- A light band runs round the waist of a delivery robot. This part covers the LEDs on one side; two are fitted to each robot, left and right.
- Body there: a rounded square, 370 mm wide and 395 mm deep, with upright walls.
- Groove: 22.2 mm high, with a seat 1.5 mm below the body's surface. In its middle a deeper channel holds a 10 mm LED strip, whose face is 2 mm below the surface.
- Front end: at a camera window whose edge lies 42 mm from the robot's middle.
- Rear end: clear of a poster frame whose side lies 138 mm from the middle.
- The LEDs, 60 a metre, should read as a continuous line.
- Guests and luggage brush past; it must not splinter.
- Volume: 2,000 a year.

The band has to follow the front, one side and part of the back in one piece, so I mould it to the body's curve. Opal polycarbonate spreads the light and takes knocks without splintering.

The mould parts along the band's crown. The lens stands 1 mm proud in the middle and 0.5 mm at its edges, and the inner face slopes slightly as well, so both halves release. The wall is about 2.6 mm at the crown and 2 mm at the edges.

Above and below the middle the section is the same. Turned over, the right-hand lens therefore fits the left, and one mould serves both sides.

It is 22 mm high and is taped to the seat on both sides of the LED channel. It starts 0.2 mm from the camera window and ends 142 mm from the middle at the rear. The LEDs sit only about 0.5 mm behind it, which is 3 mm below its crown. At 60 a metre they are 16.7 mm apart, over five times that depth, and show as separate dots, not as a continuous line. No lens in this groove cures that, so I ask the strip's designer for a COB strip with at least 320 chips a metre, about 3 mm apart, under one band of phosphor. At 10 mm wide and no more than 2 mm thick it fits the same channel, at 12 V and no more than 2.5 W it suits the same supply, and the lens keeps its shape. It takes the place of the 60 a metre in the brief, so the lead engineer must agree to it. The evenness of the light must still be tried on a sample.

CAD program (build123d, mm):

```python
"""Waist lens."""

import math
from build123d import *

SIDES = (-1, 1)
CUT, KEEP = Mode.SUBTRACT, Mode.INTERSECT
BODY_ROWS = [(350, 232, 232, 232, 0), (430, 217, 217, 219, 0.27), (510, 202, 206, 209, 0.56), (590, 190, 198, 203, 0.8),
             *[(z, 185, 195, 200, 0.9) for z in range(670, 1000, 80)]]
WAIST_ROW = BODY_ROWS[-1]
FRONT_POWER, REAR_POWER = 8, 6  # of the superellipse
BAND_Z, BAND_H, BAND_PROUD, BAND_SEAT, BAND_END_X = 672, 22, 1, 1.5, 142
OVAL_W = 84


def plan_point(row, angle, inset):
    _, half, front, rear, square = row

    def point(turn):
        c, s = math.cos(turn), math.sin(turn)
        power = FRONT_POWER if s < 0 else REAR_POWER
        swell = 1 - square + square * (abs(c) ** power + abs(s) ** power) ** (-1 / power)
        return Vector(half * swell * c, (front if s < 0 else rear) * swell * s)

    turn = math.radians(angle)
    way = (point(turn + 0.001) - point(turn - 0.001)).normalized()
    return point(turn) + Vector(-way.Y, way.X) * inset


def plan(z, inset, row=WAIST_ROW):
    """The body's outline at a height: between a circle and a crowned square."""
    with BuildSketch(Plane.XY.offset(z)) as outline:
        with BuildLine():
            add(Edge.make_spline([plan_point(row, 180 + 7.5 * k, inset) for k in range(48)], periodic=True, parameters=list(range(49))))
        make_face()
    return outline.sketch


def waist_form(*steps):
    """A solid on the waist's outline, the same above and below the light band. Steps: distance from its middle, inset."""
    rows = sorted({(BAND_Z + side * rise, inset) for rise, inset in steps for side in SIDES})
    with BuildPart() as form:
        loft([plan(z, inset) for z, inset in rows], ruled=True)
    return form.part


def waist_run(front_x, rear_x):
    """Keeps what lies between the oval window and the poster frame."""
    with BuildSketch(Plane.XY.offset(BAND_Z)) as reach:
        Polygon((front_x, -260), (260, -260), (260, 260), (rear_x, 260), (rear_x, 0), (front_x, 0), align=None)
    extrude(reach.sketch, amount=BAND_H, both=True, taper=1, mode=KEEP)


with BuildPart() as lens:
    add(waist_form((0, -BAND_PROUD), (BAND_H / 2, 0.5 - BAND_PROUD)))
    add(waist_form((0, BAND_SEAT + 0.06), (BAND_H / 2 + 1, BAND_SEAT - 0.06)), mode=CUT)
    waist_run(OVAL_W / 2 + 0.2, BAND_END_X)

result = lens.part
```
